- Closes a small pump rotor on the motor side and supports the far ends of its four roller axles.
- Datum: rotor axis and the plane that faces the rollers; heights toward the motor (mm).
- Hub end: stands 1 above the plane. It is 12 round, with two 5.4 wide lobes out to 7.3 on the x axis and a 6 wide boss out to 10 at -45°. Each lobe has a 1.36 pilot hole, 4.6 from the axis.
- Axles: 3 across, on the x and y axes at a 12.5 radius, standing 2 above the plane. They are pressed into the other half, so their ends scatter slightly.
- Motor shaft: 5 across, passes through.
- It turns in a well of 17.9 radius whose floor is at 5.7.
- Load: 23 N on an axle's end; 500 rpm.
- Must come off for greasing.
- 10,000 a year.

The flange must be round, stiff and cheap, so it is a moulded disc of glass-filled nylon, 35 across and 3.5 thick. That leaves 0.4 to the well's wall and 2.2 to its floor.

- A recess 1 deep follows the hub's outline with 0.05 of room. It centres the disc, takes the torque and fits only one way round.
- The axle holes are 3.15 across, so they accept the scatter and leave centring to the hub. They are 2.2 deep, so the axles never bottom. The load on them is 23 / (3 x 2) = 4 MPa.
- Two clearance holes of 1.8 take small screws for plastics. Counterbores, 1.2 deep, sink the heads and leave 1.3 of material under them.
- The 5.05 bore fits the shaft closely, which steadies the rotor against tilting.
- The outer face has a 0.15 recess round the bore.

The model, in CadQuery:

```python
"""Rotor flange."""

import cadquery as cq

DRAFT = 0.5
PLAY = 0.2
ROTOR_D = 35
DISC_T = 3.5
ROTOR_GAP = 12
SHAFT_D = 5
SHAFT_FLAT = 2
FIT = 0.05
HUB_D, LOBE_W, SPIGOT = 12, 5.4, 1
AXLE_D = 3
AXLE_L = 16
AXLE_ROOM = 0.15
AXLE_DEEP = (AXLE_L - ROTOR_GAP) / 2
ROLLER_CIRCLE = 12.5
ROLLERS = 4
ROTOR_SCREW, ROTOR_SCREW_HEAD, ROTOR_SCREW_R, ROTOR_SCREW_SUNK = (1.6, 6), (2.5, 0.8), 4.6, 1.2
SET_ANGLE = -45
SET_L = 8
SET_BOSS = 6
SET_R = SHAFT_FLAT + SET_L


def hub_end(height, grow=0):
    """The hub's end, with lobes for the two screws and the set screw; it keys the flange one way round."""
    lobe_w = LOBE_W + 2 * grow
    set_boss = (
        cq.Workplane("XY")
        .box(SET_R + grow, SET_BOSS + 2 * grow, height, centered=(False, True, False))
        .rotate((0, 0, 0), (0, 0, 1), SET_ANGLE)
    )
    return (
        cq.Workplane("XY")
        .circle(HUB_D / 2 + grow)
        .extrude(height)
        .union(cq.Workplane("XY").slot2D(2 * ROTOR_SCREW_R + lobe_w, lobe_w).extrude(height))
        .union(set_boss)
    )


flange = cq.Workplane("XY").circle(ROTOR_D / 2).extrude(DISC_T, taper=DRAFT)

# shallow recess round the bore
recess = (
    cq.Workplane("XY", origin=(0, 0, DISC_T - 0.15))
    .rect(17.4, 5)
    .extrude(0.15)
    .edges("|Z")
    .fillet(1.5)
    .union(cq.Workplane("XY", origin=(0, 0, DISC_T - 0.15)).circle(HUB_D / 2).extrude(0.15))
)
flange = flange.cut(recess)

flange = (
    flange.faces(">Z")
    .workplane(origin=(0, 0, DISC_T))
    .hole(SHAFT_D + FIT)
    .faces(">Z")
    .workplane(origin=(0, 0, DISC_T))
    .pushPoints([(ROTOR_SCREW_R, 0), (-ROTOR_SCREW_R, 0)])
    .cboreHole(ROTOR_SCREW[0] + PLAY, ROTOR_SCREW_HEAD[0] + PLAY, ROTOR_SCREW_SUNK)
)

# seats for the hub and the axles
axles = (
    cq.Workplane("XY")
    .polarArray(ROLLER_CIRCLE, 0, 360, ROLLERS)
    .circle((AXLE_D + AXLE_ROOM) / 2)
    .extrude(AXLE_DEEP + PLAY)
)
flange = flange.cut(hub_end(SPIGOT, FIT)).cut(axles)

result = flange
```
